Below the fixed ring of an air bearing turns a disk that keeps the rotor from lifting: air at up to 5 bar pushes down on its upper face between 66.5 and 84.4 mm diameter, over a film of 5.5 µm. That face is the datum. A shaft stands on it with a shoulder to 61.4 mm and a 42.97 mm spigot that goes 3 mm in, held by eight M3 screws from below on a 55 mm circle from 22.5°; a scale carrier lies against the lower face out to 54 mm, and a yoke's 42.93 mm spigot enters 3.2 mm there, with four M2.5 screws on a 49 mm circle from 0°. The disk must pass an 85.8 mm housing bore and let spent air through from the corner at 31 to 33 mm radius, at 200 rpm, in clean air; yearly need 150.

How far the rim bends settles the thickness. At the very worst, 5 bar acts on the whole overhang of 11.5 mm beyond the shaft's shoulder. Taken as a strip clamped there, 6.5 mm of 6061 bends by 0.5 x 11.5⁴ / (8 x 69,000 x 6.5³/12) = 0.0007 mm. So short a strip also gives in shear, by 1.2 x 0.5 x 11.5² / (2 x 26,000 x 6.5) = 0.0002 mm. Together that is 0.0009 mm, a sixth of the film.

The same 6.5 mm holds counterbores 3.2 mm deep for the M3 heads, so the scale carrier lies flat over them, and keeps 3.3 mm under the heads. A plain 43 mm bore takes the shaft's spigot from above and the yoke's from below, with 0.3 mm between them.

The rim is 85 mm: the land plus a 0.3 mm chamfer each side, which clears the housing by 0.4 mm. Four 1.2 mm vents at 32.45 mm radius come out beyond the carrier's contact. The disk is turned, drilled and tapped, ground, hard anodised, ground again and lapped.

CAD program (OpenSCAD, mm):

```openscad
// Thrust disk. Its lower face is at z = 0; the film face, which is the datum, is at z = 6.5.

$fn = 192;

M2_5_D = 2.5;
M3_CLEAR = 3.4;
EDGE = 0.3;  // broken edges and lead-ins
LEAD_IN = 0.5;  // at both mouths of the bore
LOWER_LAND_OUTER = 84.4;  // diameter
VENT_D = 1.2;
VENT_R = 32.45;
DISK_VENTS = 4;
DISK_VENT_ANGLE = 45;
PILOT_D = 43;
ROTOR_SCREWS = 8;
ROTOR_SCREW_R = 27.5;
ROTOR_SCREW_ANGLE = 22.5;
DISK_D = LOWER_LAND_OUTER + 2 * EDGE;
DISK_H = 6.5;
M3_CBORE_D = 6;
DISK_CBORE_DEPTH = 3.2;
YOKE_SCREWS = 4;
YOKE_SCREW_R = 24.5;

eps = 0.01;

// Places evenly spaced on a circle.
module ring_of(radius, count, angle = 0) {
    for (k = [0 : count - 1])
        rotate([0, 0, angle + 360 * k / count])
            translate([radius, 0, 0])
                children();
}

module through_hole(d) {
    translate([0, 0, -eps])
        cylinder(d = d, h = DISK_H + 2 * eps);
}

module counterbore_from_below() {
    through_hole(M3_CLEAR);
    translate([0, 0, -eps])
        cylinder(d = M3_CBORE_D, h = DISK_CBORE_DEPTH + eps);
}

bore = PILOT_D / 2;
rim = DISK_D / 2;

module disk() {
    difference() {
        rotate_extrude()
            polygon([
                [bore, LEAD_IN],
                [bore + LEAD_IN, 0],
                [rim - EDGE, 0],
                [rim, EDGE],
                [rim, DISK_H - EDGE],
                [rim - EDGE, DISK_H],
                [bore + LEAD_IN, DISK_H],
                [bore, DISK_H - LEAD_IN]
            ]);
        ring_of(ROTOR_SCREW_R, ROTOR_SCREWS, ROTOR_SCREW_ANGLE)
            counterbore_from_below();
        ring_of(YOKE_SCREW_R, YOKE_SCREWS)
            through_hole(M2_5_D);
        ring_of(VENT_R, DISK_VENTS, DISK_VENT_ANGLE)
            through_hole(VENT_D);
    }
}

disk();
```
